Fourteen magnets in a quadcopter motor's rotor need a part that holds them and closes their magnetic circuit. Heights count up from the lower edge of the aluminium skirt that it is pressed into, which is 40 mm outside, has a 38.4 mm bore and is 17 mm deep. The magnets are 15 mm high and 5.7 mm wide, start at 1 mm on a spacer ring 1 mm thick, and have their outer faces on a 35.16 mm circle; the field at their inner faces is about 1.15 T. The 32 mm stator stands inside, and a fixed flange 36 mm across lies 2 mm below the skirt. The joint passes 0.69 N m up to 100 °C, outdoors; 8,000 a year.

The skirt is aluminium and carries no flux, so the iron behind the magnets has to be here. Mild steel S235 does that cheaply; it is turned from tube and plated with black zinc against the wet.

The bore is 35.2 mm, a glue gap over the magnets, and the outside 38.5 mm, so the wall is 1.65 mm. Half of each magnet's flux turns each way: 1.15 x 5.7 x 15 / 2 over about 30 mm² of steel, lip included, is 1.6 T, which the steel still carries well.

The ring is 0.1 mm larger than the skirt's bore. From 20 to 100 °C the aluminium outgrows it by about 0.035 mm, so 0.065 mm of grip remains.

A lip 1 mm thick stops it at the skirt's edge and stays 1 mm above the flange. Its 34 mm bore makes the shelf for spacer and magnets and clears the stator by 1 mm all round.

CAD program (OpenSCAD, mm):

```openscad
// Flux ring. The skirt's lower edge, from which the brief counts heights, is at z = 7.5 here.

$fn = 96;

ring_press = 0.1;
lead_in = 0.3;
bell_d = 40;
bell_low = 7.5;
bell_bore = 38.4;
ring_top = 24;
ring_bore = 35.2;  // 1.6 of iron behind magnets 1.3 thick carries their flux under its knee
lip_bore = 34;
lip_t = 1;
lip_edge = 0.7;

r = (bell_bore + ring_press) / 2;
low = bell_low - lip_t;

rotate_extrude()
    polygon([
        [lip_bore / 2, low],
        [bell_d / 2 - lip_edge, low],
        [bell_d / 2, low + lip_edge],
        [bell_d / 2, bell_low],
        [r, bell_low],
        [r, ring_top - lead_in],
        [r - lead_in, ring_top],
        [ring_bore / 2, ring_top],
        [ring_bore / 2, bell_low],
        [lip_bore / 2, bell_low]
    ]);
```
